The removable cover of a wall-hung steam humidifier closes its front, sides and top. Heights are from the cabinet's bottom edge, depths from the wall, sides from the centre line.

- Chassis: 261.6 mm wide, 227.3 mm deep. Keys reach 228.8 mm.
- A wall bracket's foot occupies the first 17 mm of depth on top.
- Two rails carry the cover's top at height 498.7, 128 to 219 mm deep, 129 mm each side. Two 5 mm pins on its inner sides, 25 mm deep at height 382, carry the rear.
- Control label: 80 × 57 mm, centred 72 mm left at height 332.
- Steam opening behind: 118 × 81 mm, centred at height 441.5.
- Lock: 19 mm body with flats 16 mm apart, on the centre line at height 42.
- Earth: the humidifier runs on 230 V, so a lead from the chassis earths the cover through an M4 stud, welded inside its left side 160 mm deep at height 270.
- The fan draws about 80 m³/h through the cover: at least 8,000 mm² open, no vent hole over 5 mm.
- It comes off forwards. Indoor; 1,500 a year.

I make the cover in one piece from 1.21 mm steel, 267 mm wide and 500 mm high. The two top side seams are welded and dressed, then everything is powder coated except the earth stud, which is masked: paint on its thread could cut the cover off from earth. It starts 19 mm from the wall, which clears the bracket's foot by 2 mm.

The vents decide the process. There are 784 holes of 3 mm in the front and 336 in each side, 10,300 mm² in all, so air enters at about 2.2 m/s. A turret punch makes such fields quickly. The staggered pitch of 5.25 × 4.55 mm leaves equal webs of about 2.25 mm.

The control window is 74 × 52 mm, so it hides the label's edges by 3 mm at the sides and 2.5 mm above and below. The steam window, 112 × 75 mm, hides the edge of the opening behind by 3 mm all round. The lock hole has two flats, which stop the body turning with the key. The lower rear corners are rounded to 10 mm.

CAD program (FreeCAD, mm):

```python
"""Cover."""

import FreeCAD as App
import Part
from FreeCAD import Vector

RIGHT = Vector(1, 0, 0)
FRONT = Vector(0, -1, 0)
UP = Vector(0, 0, 1)
SIDES = (-1, 1)
T = 1.21
R = 1.6
BEND = R + T
SEAM = 0.2
WIDTH, DEPTH, HEIGHT = 267, 229, 500
COVER_X, COVER_REAR, SKIRT_R = WIDTH / 2, -19, 10
STEAM_WINDOW, STEAM_WINDOW_Z = (112, 75), 441.5
PANEL_WINDOW, PANEL_X, PANEL_Z, WINDOW_R = (74, 52), -72, 332, 3
VENT_D, VENT_PITCH = 3, (5.25, 4.55)
FRONT_VENT, FRONT_VENT_Z = (14, 56), 158
SIDE_VENT, SIDE_VENT_Y, SIDE_VENT_Z = (28, 12), -137, 328
LOCK_Z = 42
LOCK_D = 19
LOCK_FLATS = 16


def block(x, y, z):
    """A box between two values on each axis."""
    size = [abs(b - a) for a, b in (x, y, z)]
    return Part.makeBox(*size, Vector(min(x), min(y), min(z)))


def fillet(shape, radius, axis, y=None, z=None):
    """Round the edges along an axis, only those at y and z where given."""
    edges = []
    for edge in shape.Edges:
        middle = edge.CenterOfMass
        if (abs(edge.tangentAt(edge.FirstParameter).dot(axis)) > 0.999
                and (y is None or abs(middle.y - y) < 1e-4)
                and (z is None or abs(middle.z - z) < 1e-4)):
            edges.append(edge)
    return shape.makeFillet(radius, edges)


def window(x, z, size, radius):
    """A rounded opening through the front."""
    w, h = size
    opening = block((x - w / 2, x + w / 2), (-DEPTH - 3, -DEPTH + 3), (z - h / 2, z + h / 2))
    return fillet(opening, radius, FRONT)


def double_d(d, flats, centre):
    barrel = Part.makeCylinder(d / 2, 6, centre - FRONT * 3, FRONT)
    return barrel.common(Part.makeBox(flats, 6, 2 * d, centre - Vector(flats / 2, 3, d)))


def vent(centre, right, normal, counts):
    """A field of staggered holes about the centre, through the sheet behind it."""
    (nx, ny), (px, py) = counts, VENT_PITCH
    points = [centre + right * ((i - j % 2 / 2 - nx / 2 + 0.75) * px) + UP * ((j - (ny - 1) / 2) * py)
              for i in range(nx) for j in range(ny)]
    return Part.makeCompound([Part.makeCylinder(VENT_D / 2, 6, p - normal * 3, normal) for p in points])


x, inside = COVER_X, COVER_X - T - SEAM

# front and sides, folded from one sheet
skirt_z = (0, HEIGHT - BEND)
outer = fillet(block((-x, x), (-DEPTH, COVER_REAR), skirt_z), BEND, UP, y=-DEPTH)
inner = fillet(block((T - x, x - T), (T - DEPTH, COVER_REAR), skirt_z), R, UP, y=T - DEPTH)
cover = outer.cut(inner)

# top, folded down into the front
top_x = (BEND - x, x - BEND)
outer = fillet(block(top_x, (-DEPTH, COVER_REAR), (HEIGHT - 10, HEIGHT)),
               BEND, RIGHT, y=-DEPTH, z=HEIGHT)
inner = fillet(block(top_x, (T - DEPTH, COVER_REAR), (HEIGHT - 10, HEIGHT - T)),
               R, RIGHT, y=T - DEPTH, z=HEIGHT - T)
cover = cover.fuse(outer.cut(inner))
cover = cover.fuse(block((-inside, inside), (BEND - DEPTH, COVER_REAR), (HEIGHT - T, HEIGHT)))  # both top seams are welded and dressed; drawn open
for s in SIDES:
    cover = cover.fuse(block((s * x, s * (x - T)), (BEND - DEPTH, COVER_REAR), (HEIGHT - BEND, HEIGHT)))
cover = cover.removeSplitter()
cover = fillet(cover, SKIRT_R, RIGHT, y=COVER_REAR, z=0)

cover = cover.cut(window(0, STEAM_WINDOW_Z, STEAM_WINDOW, WINDOW_R))
cover = cover.cut(window(PANEL_X, PANEL_Z, PANEL_WINDOW, WINDOW_R))
cover = cover.cut(double_d(LOCK_D + 0.3, LOCK_FLATS + 0.3, Vector(0, -DEPTH, LOCK_Z)))
cover = cover.cut(vent(Vector(PANEL_X, -DEPTH, FRONT_VENT_Z), RIGHT, FRONT, FRONT_VENT))
for s in SIDES:
    cover = cover.cut(vent(Vector(s * x, SIDE_VENT_Y, SIDE_VENT_Z), Vector(0, s, 0), Vector(s, 0, 0), SIDE_VENT))

result = cover
Part.show(result)
```
